This door closes the side of a sandblast cabinet. Heights are from the shell's lower edge, in mm. The side is 560 wide, 370 high in front, 585 behind, under a straight roof. Its doorway starts at 112, with a 25 wide steel border on the other sides. Foam 15 × 8 is stuck round it, 6 inside the outline, from 95 up. Shut, it must be squeezed to 5.5, and pushes back with 8 kPa × 27,000 mm² = 216 N. The legs end at 80. A steel hinge leaf lies on the outer face, 27 out from the shell, fixed 12 from the rear at 126, 268, 410 and 552. A 1.5 thick steel liner wraps the front edge, fixed 12 from the front at 109, 230 and 351; there a latch pulls with 110 N. Flying grit hits the inside. 3,000 a year.

The foam pushes all round while the door is held only at two edges, so it has to be stiff yet light. A hollow door does that. Blow moulding in HDPE gives both skins in one piece, where steel would take two folded pans and welding.

The walls are 3 mm thick. The body, 21.5 mm, fills the space from the squeezed foam to the hinge leaf. On the inside a panel stands 18 mm proud into the doorway. It stiffens the door, shields the foam from grit and clears the steel border by about 12 mm. Three tacks tie the skins together.

The lower edge is at 90 mm, between legs and foam. The top stays 3 mm under the roof line, and the front edge is set back 1.5 mm for the liner.

Rounded edges, 45 degree flanks and 2 degrees of draft suit the mould. Seven 4.2 mm rivet holes are drilled through the outer skin.

CAD program (build123d, mm):

```python
"""Door. x runs to the rear from the middle of the side, z outward; y is the height above the ground, where the shell's lower edge is at 820."""

from math import cos, radians, tan
from build123d import *

HEAVY = 1.5
FLANGE = 25
HALF_W, HALF_D = 430, 280
FRONT_Z = 1190
SILL_Z = 932
SLOPE = 21
RIGHT = Plane.YZ.offset(HALF_W).location
DOOR_IN, DOOR_OUT, DOOR_Z, DOOR_DROP = 435.5, 457, 910, 3
DOOR = RIGHT * Pos(Z=(DOOR_IN + DOOR_OUT) / 2 - HALF_W)
DOOR_WALL, DOOR_R, DOOR_DRAFT = 3, 5, 2  # hollow
PANEL_IN, PANEL_H, RECESSES, RECESS_DEEP, BLOW_HOLE = 32, 18, [(-180, -30), (30, 180)], 5, 8
TACKS, TACK_D = [(-105, 1080), (105, 1065), (105, 1165)], 14
LINER_ROWS = (929, 1050, 1171)
HINGE_ROWS = (946, 1088, 1230, 1372)
RIVET_HOLE = 4.2
RIVET_Y = HALF_D - 12


def roof_z(y):
    return FRONT_Z + (y + HALF_D) * tan(radians(SLOPE))


def on(face, points):
    return [face * Pos(*p) for p in points]


LINER_RIVETS = on(RIGHT, [(-RIVET_Y, z, DOOR_OUT + HEAVY - HALF_W) for z in LINER_ROWS])
LEAF_RIVETS = on(RIGHT, [(RIVET_Y, z, DOOR_OUT + HEAVY - HALF_W) for z in HINGE_ROWS])


def holes(places, d, frame=Pos(), reach=8):
    """Holes at places of the product, in a piece that stands at `frame`."""
    with Locations(*[frame.inverse() * p for p in places]):
        Cylinder(d / 2, 2 * reach, mode=Mode.SUBTRACT)


def turn(profile, about=Pos(), mode=Mode.ADD):
    """Revolves (radius, height) points about the z axis of a place."""
    with BuildSketch(Plane(about * Rot(X=90))) as section:
        Polygon(*profile, align=None)
    revolve(section.sketch, about.z_axis, mode=mode)


def door_outline(y0, y1, z0, drop, inset, r):
    y0, y1, z0, drop = y0 + inset, y1 - inset, z0 + inset, drop + inset / cos(radians(SLOPE))
    with BuildSketch() as outline:
        Polygon((y0, z0), (y1, z0), (y1, roof_z(y1) - drop), (y0, roof_z(y0) - drop), align=None)
        fillet(outline.vertices(), r)
    return outline.sketch


def door_slab(inset):
    """The door's outside, or with an inset the room in it; z = 0 is the parting. A raised panel reaches into the doorway: it stiffens the door and shields the seal."""
    half = (DOOR_OUT - DOOR_IN) / 2 - inset
    back, slant = -half - PANEL_H, inset * tan(radians(22.5))  # the panel's flanks slope at 45 degrees
    with BuildPart() as slab:
        extrude(door_outline(HEAVY - HALF_D, HALF_D, DOOR_Z, DOOR_DROP, inset, DOOR_R + 2 - inset), half, both=True, taper=DOOR_DRAFT)
        faces = slab.faces().sort_by(Axis.Z)
        fillet(faces[0].edges() + faces[-1].edges(), max(DOOR_R - inset, DOOR_WALL))
        extrude(door_outline(-HALF_D, HALF_D, SILL_Z - FLANGE, 0, PANEL_IN + slant, 30 - slant).moved(Pos(Z=-half)), -PANEL_H, taper=45)
        for y0, y1 in RECESSES:
            floor = door_outline(y0, y1, DOOR_Z + 105, 110, -slant, 25 + slant).moved(Pos(Z=back + RECESS_DEEP))
            extrude(floor, -RECESS_DEEP, taper=-45, mode=Mode.SUBTRACT)
        for at in TACKS:  # here the skins are pressed together
            deep, weld = half + inset - 2 * DOOR_WALL + inset, TACK_D / 2 + slant
            turn([(0, deep), (weld, deep), (weld + deep - back, back), (0, back)], Pos(*at), Mode.SUBTRACT)
    return slab.part


with BuildPart() as door:
    add(door_slab(0))
    add(door_slab(DOOR_WALL), mode=Mode.SUBTRACT)
    with BuildSketch():  # the trimmed neck, which flares inward
        with Locations((0, DOOR_Z - 1)):
            Rectangle(BLOW_HOLE / 2 + DOOR_WALL, DOOR_WALL + 2, align=Align.MIN)
        with Locations((BLOW_HOLE / 2 + DOOR_WALL, DOOR_Z)):
            Ellipse(DOOR_WALL, DOOR_WALL + 0.2, mode=Mode.SUBTRACT)
    revolve(axis=Axis.Y, mode=Mode.SUBTRACT)
    holes(LINER_RIVETS + LEAF_RIVETS, RIVET_HOLE, DOOR)

result = door.part
```
